- One of two pivots on which the lifting handle of a pool robot swings.
- x runs outward from the robot's middle.
- It sits in a slider's tapered socket: 11.1 mm at the mouth, x 182; floor at x 172; 0.55° of taper a side. Over the last 4 mm the socket has two flats, 8.9 mm apart.
- A 4.8 × 50 mm screw enters from outside and bites in the slider, behind the socket.
- The handle's hub bears on it at x 205.5, in a waist of 12.3 mm. Outside x 206.5 the hub opens to a recess at least 15 mm wide, which ends at x 216.
- Lift: 125 N, upward, at the waist.
- The handle swings 88° each way and can stand 11° askew. Its motion must not loosen the screw.
- Wet, no grease; 60,000 a year.

The lift bends this bush like a short cantilever: 125 N × 24 mm from the socket's mouth is 3.0 N m. A shank 11 mm thick there, bored for the screw, sees 25 MPa. Acetal carries that without help from the screw, and lets the hub turn without grease.

The shank tapers by 0.55° a side from 11.5 mm under the head. The screw presses its foot on the socket's floor, with only 0.06 mm of play round it. Its two flats, 8.8 mm apart, stop it from turning with the handle, and so from undoing the screw.

The head is 14.6 mm wide and 3 mm thick. It can't pass the hub's 12.3 mm waist, and stands 1.5 mm clear of the recess's floor, which leaves the hub room to tilt and slide.

The same taper releases the moulding, which parts under the head.

The part in CadQuery (millimetres):

```python
"""Pivot bush. The arm turns on it. The slider's socket takes its bending, and two flats key it there, so that the swinging handle can't undo the screw."""

import math
import cadquery as cq

DRAFT = 0.7
CLEAR = {2.9: 3.2, 3.5: 3.9, 4.2: 4.6, 4.8: 5.3}
BUSH_D, BUSH_HEAD_D, BUSH_HEAD_X = 11.5, 14.6, (208, 211)
SOCKET_X, BUSH_FLATS, BUSH_FLATS_L = (172, 182), 8.8, 4  # where the bush sits in the slider


def tan(degrees):
    return math.tan(math.radians(degrees))


def turned(points):
    """A profile of points (x, radius) revolved about the X axis."""
    return cq.Workplane("XZ").polyline(points).close().revolve(360, (0, 0), (1, 0))


def bush_shank(play):
    """The bush's tapered shank with the two flats at its foot, or with play the socket that it sits in."""
    foot, head, flat = SOCKET_X[0], BUSH_HEAD_X[0], (BUSH_FLATS + play) / 2
    r = (BUSH_D + play) / 2
    shank = turned([(foot, 0), (head, 0), (head, r), (foot, r - (head - foot) * tan(0.55))])
    flats = (
        cq.Workplane("XY")
        .polyline([(foot, flat), (foot + BUSH_FLATS_L - play, flat + 0.05), (foot + BUSH_FLATS_L + 2, flat + 2), (foot, flat + 2)])
        .close()
        .extrude(10, both=True)
    )
    return shank.cut(flats).cut(flats.mirror("XZ"))


foot, (head, top) = SOCKET_X[0], BUSH_HEAD_X
head_r, bore_r = BUSH_HEAD_D / 2, CLEAR[4.8] / 2

bush_head = turned([(head, 0), (top, 0), (top, head_r - (top - head) * tan(DRAFT)), (head, head_r)])
bore = turned([
    (foot, 0),
    (head + 4, 0),
    (head + 4, bore_r + 4 * tan(0.55)),
    (head, bore_r),
    (foot, bore_r + (head - foot) * tan(0.55)),
])

result = bush_shank(0).union(bush_head).cut(bore)
```
